- Carries the turning bell of a drone motor in two ball bearings. The bell drives the propeller directly, so no driving torque passes through here.
- Heights are measured from the arm's axis, upward.
- Bearings: 6901, bore 12 mm, at 9 to 15 and 36 to 42 mm. Their outer rings are already seated, so no pressing force may cross the balls.
- A wave washer, 12.3 x 15.6 mm, lies on the upper bearing and gives 30 N of preload at 1 mm height.
- Bell cap: 12 mm bore from 51 to 64 mm, must never come loose.
- Below: a speed controller, top at 4 mm.
- Load: 150 N of thrust, pulling upward; 4,000 rpm.
- Outdoors, with moist air passing through.
- Six per drone, 1,800 a year.

Moist air and running seats point to a stainless steel that hardens, so I turn the shaft from 420, harden it and grind both seats.

The two seats differ on purpose. The journal is 11.98 mm, so it slides through both bearings by hand and is then set with retaining compound. The upper end is 12.04 mm, a press fit in the bell cap, and has an M5 thread for a screw and washer that back up the press. Between them a 15 mm collar fills the height from 43 to 51 mm: the cap sits on it, and the wave washer pushes against it from below at its 1 mm height.

Thrust and preload together pull the shaft up with 180 N. A groove of 10 mm diameter takes a retaining clip under the lower bearing, with 0.5 mm left for a shim. The 1.75 mm of steel below the groove shears at only 180 / (π x 10 x 1.75) = 3 MPa. The shaft ends at 5.5 mm, 1.5 above the controller.

The part in CadQuery (millimetres):

```python
"""Rotor shaft."""

import cadquery as cq

BEARING_BORE = 12
SPIGOT_Z = 9
POST_TOP = 42
CAP_UNDER = 51
CAP_BOSS_TOP = 64
SHAFT_END, SHAFT_COLLAR_D, SHAFT_PRESS = 5.5, 15, 0.04
JOURNAL_D = BEARING_BORE - 0.02  # 12 f5: it slides through both bearings by hand, with room for retaining compound
PRELOAD_H = 1  # a wave spring under the shaft's collar, 1.8 high when free, preloads both bearings
SHIM_T, CIRCLIP_D, CIRCLIP_T = 0.5, 10, 1.2  # DIN 6799 groove

SHAFT_R, GROOVE_TOP = BEARING_BORE / 2, SPIGOT_Z - SHIM_T
GROOVE_W = CIRCLIP_T + 0.05
SHAFT_LOWER = [(SHAFT_R - 0.5, SHAFT_END), (JOURNAL_D / 2, SHAFT_END + 0.5), (JOURNAL_D / 2, POST_TOP + PRELOAD_H), (SHAFT_COLLAR_D / 2, POST_TOP + PRELOAD_H), (SHAFT_COLLAR_D / 2, CAP_UNDER)]
SHAFT_UPPER = [(SHAFT_R - 0.4, CAP_BOSS_TOP), (SHAFT_R + SHAFT_PRESS / 2, CAP_BOSS_TOP - 1), (SHAFT_R + SHAFT_PRESS / 2, CAP_UNDER)]
SHAFT_TAPPING = [(r, CAP_BOSS_TOP - depth) for r, depth in ((2.5, 0), (2.5, 9.1), (2.1, 9.1), (2.1, 10.6), (0, 11.9))]


def make_washer(bore, d, t):
    return cq.Workplane("XY").circle(d / 2).circle(bore / 2).extrude(t)


shaft = (
    cq.Workplane("XZ")
    .polyline([(0, SHAFT_END), *SHAFT_LOWER, *SHAFT_UPPER[::-1], *SHAFT_TAPPING])
    .close()
    .revolve(360, (0, 0, 0), (0, 1, 0))
    .cut(make_washer(CIRCLIP_D, 20, GROOVE_W).translate((0, 0, GROOVE_TOP - GROOVE_W)))
)

result = shaft
```
